One of two parallel members that carry the steered rear axle of a 2.3 t ground vehicle behind its main frame. Datum: the bulkhead's rear face.

- The pair passes through the 8 mm bulkhead and is welded there.
- Cross bearers, centred 240 mm behind the datum, tie it to the side frames.
- At 630 mm a 240 mm seat ring for the kingpin rests on both members. The 156 mm housing hangs between them.
- The 5 mm deck lies on top, welded to the pair and to the bearers; its rear fold begins at 1,099 mm.
- A turning yoke passes 103 mm below the deck's underside.
- Load on each: 6.5 kN upward at the kingpin in a bump. The steering ram, which lies about 40° off the members, adds 17 kN lengthwise and 15 kN sideways, 142 mm below the deck's underside.
- Outdoors. Needed: 2 a year.

This is a short cantilever with little height to spare, so a closed section standing on edge suits it. I saw it from 90 × 50 × 4 rectangular tube, square at both ends, with no other work. The 90 mm height leaves 13 mm over the turning yoke. With the centrelines 210 mm apart, the 50 mm width leaves 160 mm for the 156 mm housing.

The length is 1,123 mm. That gives 25 mm ahead of the bulkhead's rear face for welding on both sides, and support almost to the deck's rear fold.

The section modulus is about 23,400 mm³. The bump gives 6.5 kN × 390 mm, or 108 MPa. The ram adds 17 kN × 97 mm, or 70 MPa, and 17 MPa of direct stress. The deck takes its sideways push, but 142 mm higher, so each tube is also twisted by 15 kN × 142 mm, or 67 MPa of shear. If all coincide, 195 MPa of direct stress and this shear are equivalent to 227 MPa. S235 would have little left for the welds and for side forces from the ground, so I choose S355.

CAD program (FreeCAD, mm):

```python
"""Spine. z runs to the rear from its front end, 25 mm ahead of the bulkhead's rear face; the 90 mm height lies along y."""

import FreeCAD as App
import Part
from FreeCAD import Vector

TUBE = 50
WALL = 4
SPINE_H = 90
SPINE_FROM = 1925
SPINE_TO = 3048
length = SPINE_TO - SPINE_FROM
w = TUBE
h = SPINE_H
wall = WALL


def rounded_bar(width, height, radius):
    bar = Part.makeBox(width, height, length, Vector(-width / 2, -height / 2, 0))
    corners = [e for e in bar.Edges if abs(e.Length - length) < 1e-6]
    return bar.makeFillet(radius, corners)


outer = rounded_bar(w, h, wall + 2)
inner = rounded_bar(w - 2 * wall, h - 2 * wall, 2)
stock = outer.cut(inner)

result = stock
Part.show(result)
```
